At the tip of a roughness tester's pickup, this part joins a sapphire skid to the nose tube and lets the stylus through to the work, also inside a 6 mm bore. The tube is 3.175 mm outside with a 0.4 mm wall; from its axis, the skid's crown lies 3.1 mm below, and the skid is 4.1 mm long, 2.4 mm wide and 1.5 mm high, with its rear end 1.3 mm behind the stylus. The stylus has a 0.4 mm shank and hangs from a lever 1.2 mm square, centred 0.2 mm below the tube's axis and ending 1.2 mm ahead of the stylus, which must be able to move at least 0.08 mm up and down. The skid presses with no more than 0.5 N, customers have oily hands, and 1,500 testers a year each take one.

Everything here has to pass into a 6 mm bore while the skid rests on its wall. A head 4.2 mm across reaches 3.1 + 2.1 = 5.2 mm above the crown and leaves 0.8 mm. It is turned from stainless steel 303, which machines well at this size and does not rust, then milled, drilled and polished.

The rear is bored 3.2 mm wide and 3 mm deep, so the tube can be bonded inside a 0.5 mm wall. Ahead of that a 2.4 mm bore houses the lever. It leaves the lever about 0.24 mm below and 0.64 mm above, well over the 0.08 mm needed. The bore stops 1 mm before the front, so the lever's end is covered.

A flat 1.6 mm below the axis carries the skid and still leaves 0.4 mm under the bore. The step at its rear end places the skid lengthwise. The stylus passes through a 1 mm hole with 0.3 mm all round. A shallow groove runs round the head near the front.

The model, in build123d:

```python
"""Pickup head."""

from build123d import *

NOSE_Z = 3.1
NOSE_BORE = 2.4
HEAD_D, HEAD_L, HEAD_LAP, HEAD_END, HEAD_GROOVE = 4.2, 8, 3, 1, (1, 0.5, 3.8)
STYLUS_X = 3.3
STYLUS_HOLE = 1
NOSE_SEAT = 3.2
SKID_XS = (-2.8, 1.3)
SKID_H = 1.5
DOWN = (Align.CENTER, Align.CENTER, Align.MAX)


def facing(way, at):
    """The plane of a face that looks along a way, such as "-X"."""
    axis = Vector([way[1] == name for name in "XYZ"])
    return Plane(axis * at, z_dir=axis if way[0] == "+" else -axis)


def holes(way, points, d, depth):
    """Sinks holes into the face that looks along a way."""
    with Locations([Pos(point) * facing(way, 0).location for point in points]):
        Cylinder(d / 2, depth, align=DOWN, mode=Mode.SUBTRACT)


def turned(*outline):
    """Revolves an outline of (x, diameter) about X."""
    with BuildSketch() as half:
        Polygon((outline[0][0], 0), *[(x, d / 2) for x, d in outline], (outline[-1][0], 0), align=None)
    revolve(half.sketch, Axis.X)


x, width, root = HEAD_GROOVE
with BuildPart() as head:
    turned((0, HEAD_D - 0.6), (0.3, HEAD_D), (x, HEAD_D), (x, root), (x + width, root), (x + width, HEAD_D), (HEAD_L, HEAD_D))
    holes("+X", [(HEAD_L, 0, 0)], NOSE_SEAT, HEAD_LAP)
    holes("+X", [(HEAD_L, 0, 0)], NOSE_BORE, HEAD_L - HEAD_END)
    with Locations((0, 0, SKID_H - NOSE_Z)):
        Box(2 * (STYLUS_X + SKID_XS[1]), HEAD_D, HEAD_D, align=DOWN, mode=Mode.SUBTRACT)
    holes("-Z", [(STYLUS_X, 0, -HEAD_D / 2)], STYLUS_HOLE, HEAD_D / 2)

result = head.part
```
